Wax spilt round the filling mouth of a heated tank must not run down between the tank and the cabinet, so a seal is needed in the gap between them, 300 a year. The tank's flat frame, 460 x 181 mm with an opening of 410 x 165, hangs 4 below a flat steel seat with a mouth of 405 x 132 on the same centre; four M4 screws, 217 to each side of that centre and 55 to front and rear, pull the two together over rigid rings 12 across and 4 high. The frame reaches 99 °C, the seat should stay cool, both are welded sheet and not quite flat, and the seal meets molten paraffin and ethanol.

The seal has to fill an uneven 4 mm gap without loading thin sheet heavily or carrying much heat across. Soft closed-cell silicone sponge does this: it withstands the 99 °C, its closed cells draw in no wax, and it insulates. Hot paraffin does swell the rubber itself somewhat, but only spills reach the seal, and in a fixed gap the swelling presses it tighter. It is die cut in one piece, so there is no joint to leak.

The sponge is 6 thick and is squeezed by a third, to 4, where the rigid rings stop it. Those 2 mm of squeeze take up the waviness of the sheets. At about 35 kPa over 15,150 mm², the closing force is 0.035 x 15,150 = 530 N, or 133 N a screw.

Its outline and opening are those of the frame, which gives a strip 8 wide along the long sides and 25 at the ends. The rings pass through 12 mm holes in the ends, with 6 of sponge left between each hole and the tank's opening, so wax has no open way through the gap to the screws.

The model, in CadQuery:

```python
"""Tank gasket."""

import cadquery as cq

RING_D = 12
FOAM_T = 6
TANK_W = 410
TANK_D = 165
TANK_RIM = (460, 181)
TANK_SCREW_X = 217
TANK_SCREW_PITCH = 110
hole = RING_D
t = FOAM_T

opening = cq.Workplane("XY").box(TANK_W, TANK_D, t).edges("|Z").fillet(1.5)

frame = (
    cq.Workplane("XY")
    .box(*TANK_RIM, t)
    .edges("|Z")
    .fillet(4)
    .cut(opening)
    .faces(">Z")
    .workplane(origin=(0, 0, 0))
    .rarray(2 * TANK_SCREW_X, TANK_SCREW_PITCH, 2, 2)
    .hole(hole)
)

result = frame
```
